- Pivot pin between two flat bars of a scissor lift.
- Datum: outer face of the inner bar, outward positive.
- The inner bar is 10 mm thick with a 12 mm bore; the pin must not turn or move in it.
- The outer bar swings on a PTFE-lined bush, bore 12 mm, that lies between 0.2 and 12.2.
- An M8 bolt runs through the pin. Its flange holds the outer bar on. Inside, it screws into a tie rod or a nut whose face lies at −12.
- Up to 5,200 N across the pin, swinging slowly through 61°.
- Tightening the bolt must not pinch the bush.
- Dew; no greasing.
- 160 a year.

The bolt should only clamp, so a hollow pin carries the 5,200 N. It is turned from 42CrMo4 bar, bought quenched and tempered, and parted off.

- **Seat:** 12.03 mm, pressed through the inner bar. It stops 1 mm short of the outer face and tapers down, so the running part begins clean.
- **Journal:** 11.95 mm for the bush. It ends at 12.5, 0.3 mm beyond the bush, so the bolt's flange lands on steel and the bar still swings.
- **Head:** 16 x 2 mm on the inside. It stops the pin as it is pressed in and gives the tie rod or nut its face.
- **Bore:** 8.2 mm for the bolt.

The ring section has 59 mm², so the shear is 88 MPa. Bending is the harder case. The seat grips only from 1 mm inside the bar's face, so 5,200 x 7.2 mm on 134 mm³ gives 279 MPa. An M8 bolt of class 8.8, fully tightened, also squeezes the ring with some 17,000 N, or 288 MPa. On one side the two add up to 567 MPa: plain C45 would yield at 340 or so, but the quenched and tempered 42CrMo4 holds to 750.

The surface is nickel-plated, because the bush's lining would wear zinc off.

The model, in CadQuery:

```python
"""Short sleeve."""

import cadquery as cq

BAR_T = 10
BUSH = (12, 14, 12)
BUSH_PLAY = 0.2  # between each inner bar and the flanges of its bushes, for the lengths of the tie rods
JOURNAL_L = BUSH_PLAY + BUSH[2] + 0.3
PIN_HEAD, PIN_TIGHT = (16, 2), 0.03  # of the short sleeves, which are pressed through the inner bars
SLIP = 0.05

BOLT_FIT = 8.2
JOURNAL_R = (BUSH[0] - SLIP) / 2
CHAMFER = 0.3


def make_short_sleeve():
    """A hollow pin through the inner bar, whose outer face is z = 0: it carries the shear, and the bolt none."""
    head, seat, back = PIN_HEAD[0] / 2, (BUSH[0] + PIN_TIGHT) / 2, -BAR_T - PIN_HEAD[1]
    profile = [
        (BOLT_FIT / 2, back),
        (head - CHAMFER, back),
        (head, back + CHAMFER),
        (head, -BAR_T),
        (seat, -BAR_T),
        (seat, -1),
        (JOURNAL_R, -0.5),
        (JOURNAL_R, JOURNAL_L - CHAMFER),
        (JOURNAL_R - CHAMFER, JOURNAL_L),
        (BOLT_FIT / 2, JOURNAL_L),
    ]
    return cq.Workplane("XZ").polyline(profile).close().revolve(360, (0, 0), (0, 1))


result = make_short_sleeve()
```
